A vacuum robot's brush roller is driven by a motor lying beside it. This case holds motor, gears and the roller's bearing, and closes the end of the roller's housing.

Datum: motor axis and the end plane of the roller's housing (z 0); x toward the roller's axis, z outward, away from motor and roller, mm.
- Motor: 27.6 across, on the inner side, with a 10 mm pilot and two M2.5 holes at ±8 across x. It seats at z −0.6.
- Intermediate gear: x 18.5, radius 15.8, on a 2 mm pin.
- Roller shaft: x 38.9, gear radius 11.5, bearing 8 × 16 × 5 with its outer face at z 1.6. The roller itself starts at z −5.
- Cover: lies at z 11.5; three locating cups, 7.2 across, reach in to z 9.6 at (−10.5, 0) and (32, ±14.6), each with a 2.2 thread-forming screw. It also holds the pin's outer end and the shaft's second bearing.
- Housing: end face at z 0, an arch of radius 23.8 round the roller's axis, with bosses for 2.9 screws 27 to each side of it and 1 higher. It ends 5 below that axis. Its wall is 2 thick, with a notch 4.9 across and 2.9 deep at x 18.5 for the boss of the gear pin. x points down and to the robot's front, 38° off vertical.
- Guard: a tray under housing and case, its floor 13.8 below the roller's axis and rising toward the front.

Roller torque: 0.06 N·m, 0.2 at peak. Dust and hair outside. 100,000 a year.

Gear centres, motor and bearing must stay true to each other, so one stiff piece locates them all: PA6 with 30% glass, moulded.

It is a tub with 1.6 walls, drawn tight round the gears. The intermediate gear has about 0.4 to the wall, the last one 0.3.

The floor spreads into an arch-shaped plate that closes the housing's end, with two 3.2 holes for its screws. If it stopped with the housing, 5 below the roller's axis, about 1 cm² would stay open to air and hair on each side of the tub. So it runs on down to 0.4 above the guard, rises with the guard's floor toward the front and steps in there to clear its wall; no separate end cap is needed.

With only its round to hold it, the ear at (54.7, 21.9) would hang on a neck 3.1 wide and 1.6 thick, too weak for one of only two screws that carry motor and gears. A web as wide as the ears, 7.2, joins both to the plate.

At the other hole, (21.5, −20.7), a 2.9 pan head, up to 5.6 across, needs 2.8 from the screw's axis. With 0.7 round the intermediate gear, the tub's wall would stand at 2.7 and the head would strike it. So the tub comes in by 0.3 there: the wall stands at 3.0, and the gear keeps 0.4. The cover's designer is asked to bring its edge in by the same 0.3, so that the head passes it too.

The bearing is 5 wide, so its seat goes through the floor into a collar on the inner side, with a 1.7 wall and a lip behind it. The gear pin sits 3 deep in a boss of its own. A round pad, 0.6 high, carries the motor.

Three bosses end at z 9.6, inside recesses 7.4 across that locate the cover's cups with 0.1 of play all round; at 7.6 it would be 0.2, too loose for the shaft's second bearing. The two recesses at (32, ±14.6) would break out through ears 7.2 across and leave slits for dust. These two ears are 9.4 across there, so that a wall of 1 closes round each cup, and the cover's designer is asked for ears of 9.4 to match.

At peak, 0.2 N·m on a 10.8 pitch radius is 19 N between shafts, light for these seats. All draws along z; the mould parts in the floor.

CAD program (CadQuery, mm):

```python
"""Drive case. The roller's gear case; its floor also closes the end of the housing.

The plate and its screw places are set out in the robot's axes (x left, y back, z up from the floor); DRIVE turns them into the case's own."""

import math
import cadquery as cq

WALL = 2.0
DRAFT = 0.6
ROOT = 0.8
SIDES = (1, -1)
BIG_CLEAR = 3.2
SMALL_PILOT = 1.9
SMALL_BOSS = 4.6
PRESS, PIN_PRESS = 0.04, 0.02  # the seats of bearing and gear pin are this much smaller, only to locate them; shaft and cover keep them in
PINION = 12
CASE_WALL = 1.6
CASE_RIM = 11.5
CUP_SEAT = 9.6
GEAR_PIN = 2
GEAR_PIN_AT = -1.4
MOTOR_385 = dict(r=13.8, length=38, boss=10, boss_high=2, holes=8, screw=2.5, pitch=0.45, shaft=2.3)
ROLLER_MOTOR_PAD = 0.6
ROLLER_Y = -26
ROLLER_R = 19
TROUGH_R = 21.8
TROUGH_X0 = -84
FLANGE_UNDER = 14
GUARD_LOW, GUARD_T = 3.6, 1.6  # underside and thickness of the guard's floor
FLOAT_Z = 20
DRIVE_TILT = 38
DRIVE_STAGES = ((0.5, PINION, 62), (0.8, 24, 27))  # module and teeth, 5.8 to 1
DRIVE_STATIONS = [sum(m * (a + b) / 2 for m, a, b in DRIVE_STAGES[:k]) for k in range(3)]
DRIVE_HULL = tuple(zip(DRIVE_STATIONS, (15, 17.9, 13.5)))  # the middle one leaves room for the head of a housing screw
DRIVE_SCREWS = [(-10.5, 0), (32, 14.6), (32, -14.6)]
DRIVE_EARS = [(ROLLER_Y + s * 27, FLOAT_Z) for s in SIDES]


def polar(r, angle, x=0, y=0):
    return x + r * math.cos(math.radians(angle)), y + r * math.sin(math.radians(angle))


def hull(circles, inset=0, z=0):
    """The outline drawn tight round circles (place along x, radius)."""
    rings = [(x, r - inset) for x, r in circles]
    leans = [math.degrees(math.acos((a[1] - b[1]) / (b[0] - a[0]))) for a, b in zip(rings, rings[1:])]
    turns = [360 - leans[0], *leans, *[-a for a in reversed(leans)]]
    outline = cq.Workplane("XY", origin=(0, 0, z))
    for k, ((x, r), start, end) in enumerate(zip(rings + rings[-2:0:-1], turns, turns[1:])):
        foot = polar(r, start, x)
        outline = outline.lineTo(*foot) if k else outline.moveTo(*foot)
        outline = outline.threePointArc(polar(r, (start + end) / 2, x), polar(r, end, x))
    return outline.close().val()


def slope(height, lean=DRAFT):
    return abs(height) * math.tan(math.radians(lean))


def raised(circles, inset, z0, z1, lean=DRAFT):
    """The hull raised from z0 to z1, its sides leaning in toward z1."""
    wires = [hull(circles, inset, z0), hull(circles, inset + slope(z1 - z0, lean), z1)]
    return cq.Workplane(obj=cq.Solid.makeLoft(wires, True))


def turned(profile, x=0, y=0):
    """A profile of (radius, height) revolved about the vertical at x, y."""
    return cq.Workplane("XZ", origin=(x, y, 0)).polyline(profile).close().revolve(360, (0, 0, 0), (0, 1, 0))


def peg(at, d, z0, z1, lean=DRAFT):
    """A round boss or core pin, d across at its tip z1."""
    return turned([(0, z0), (d / 2 + slope(z1 - z0, lean), z0), (d / 2, z1), (0, z1)], *at)


def bore(at, d, z0, z1, lean=DRAFT):
    """A hole, d across at its mouth z0, with a lead-in chamfer."""
    lead = math.copysign(0.3, z1 - z0)
    return turned([(0, z0), (d / 2 + 0.3, z0), (d / 2, z0 + lead), (d / 2 - slope(z1 - z0, lean), z1), (0, z1)], *at)


def rod(at, d, z0, z1):
    return peg(at, d, z0, z1, 0)


ORIGIN = (0, 0)
ROLLER_BEARING = (8, 16, 5)
TILT_SIN, TILT_COS = math.sin(math.radians(DRIVE_TILT)), math.cos(math.radians(DRIVE_TILT))
DRIVE = cq.Plane(
    origin=(TROUGH_X0, ROLLER_Y + DRIVE_STATIONS[-1] * TILT_SIN, ROLLER_R + DRIVE_STATIONS[-1] * TILT_COS),
    xDir=(0, -TILT_SIN, -TILT_COS),
    normal=(-1, 0, 0),
)


def across():
    """A sketch in (y, z) on the face of the plate."""
    return cq.Workplane("YZ", origin=(TROUGH_X0, 0, 0))


def arch(r, low=FLANGE_UNDER, y=ROLLER_Y, z=ROLLER_R):
    """A round top on legs that spread a little, in (y, z)."""
    lean = 1.0
    (a, b), spread = polar(r, lean), slope(z - low + r * math.sin(math.radians(lean)), lean)
    return (
        across()
        .moveTo(y + a, z + b)
        .threePointArc((y, z + r), (y - a, z + b))
        .lineTo(y - a - spread, low)
        .lineTo(y + a + spread, low)
        .close()
    )


# The plate runs down to 0.4 above the guard, whose floor and front wall it clears at the front; a web joins its two ears
notch = [(-60, 4.6), (-40, 4.6), (-48.6, 9), (-48.6, FLANGE_UNDER), (-60, FLANGE_UNDER)]
plate = (
    arch(TROUGH_R + WALL, GUARD_LOW + GUARD_T + 0.4)
    .extrude(-CASE_WALL)
    .cut(across().polyline(notch).close().extrude(-CASE_WALL))
    .union(across().pushPoints([(ROLLER_Y, FLOAT_Z)]).slot2D(2 * (27 + 3.6), 2 * 3.6).extrude(-CASE_WALL))
    .cut(across().pushPoints(DRIVE_EARS).circle(BIG_CLEAR / 2).extrude(-CASE_WALL))
)
plate = cq.Workplane(obj=plate.val().moved(cq.Location(DRIVE).inverse))

# The tub of the gear case
case = raised(DRIVE_HULL, 0, 0, CASE_RIM)
for at in DRIVE_SCREWS:
    if at[1]:
        # The ears leave a wall of 1 round the cover's cups
        case = case.union(peg(at, 2 * (4.8 - slope(CASE_RIM)), 0, CASE_RIM))
case = case.union(plate)
cavity = raised(DRIVE_HULL, CASE_WALL + 0.1, CASE_WALL, CASE_RIM, -DRAFT).faces("<Z").edges().fillet(ROOT)
case = case.cut(cavity)

# The collar of the output bearing, with a radius at its foot
output, seat = (DRIVE_STATIONS[-1], 0), CASE_WALL - ROLLER_BEARING[2]
case = (
    case.union(peg(output, ROLLER_BEARING[1] + 3.4, 0, seat - 1.1))
    .edges(cq.selectors.NearestToPointSelector((*output, 0)))
    .fillet(ROOT)
)

# Bosses of screws and gear pin, the rib behind the end screw, and the motor's pad
pin = (DRIVE_STATIONS[1], 0)
rib_x0, rib_x1 = 0.8 - DRIVE_HULL[0][1], DRIVE_SCREWS[0][0]
for at in DRIVE_SCREWS:
    case = case.union(peg(at, SMALL_BOSS, 1, CUP_SEAT))
case = (
    case.union(peg(pin, 4.6, 0, GEAR_PIN_AT - 1.2))
    .union(
        cq.Workplane("XY", origin=((rib_x0 + rib_x1) / 2, 0, 1))
        .rect(rib_x1 - rib_x0, 4.4)
        .extrude(CUP_SEAT - 1, taper=DRAFT)
    )
    .union(rod(ORIGIN, 25, -ROLLER_MOTOR_PAD, 0))
)

# Cups and pilots of the screws, seats of bearing and gear pin
for at in DRIVE_SCREWS:
    case = case.cut(bore(at, 7.4, CASE_RIM, CUP_SEAT)).cut(bore(at, SMALL_PILOT, CUP_SEAT, 3))
case = (
    case.cut(bore(output, ROLLER_BEARING[1] - PRESS, CASE_WALL, seat, 0))
    .cut(rod(output, ROLLER_BEARING[1] - 2.4, seat - 2, seat))
    .cut(bore(pin, GEAR_PIN - PIN_PRESS, CASE_WALL, GEAR_PIN_AT, 0))
)

# Motor holes
case = case.cut(rod(ORIGIN, MOTOR_385["boss"] + 0.2, -1, CASE_WALL))
for s in SIDES:
    case = case.cut(rod((0, s * MOTOR_385["holes"]), MOTOR_385["screw"] + 0.2, -1, CASE_WALL))

result = case
```
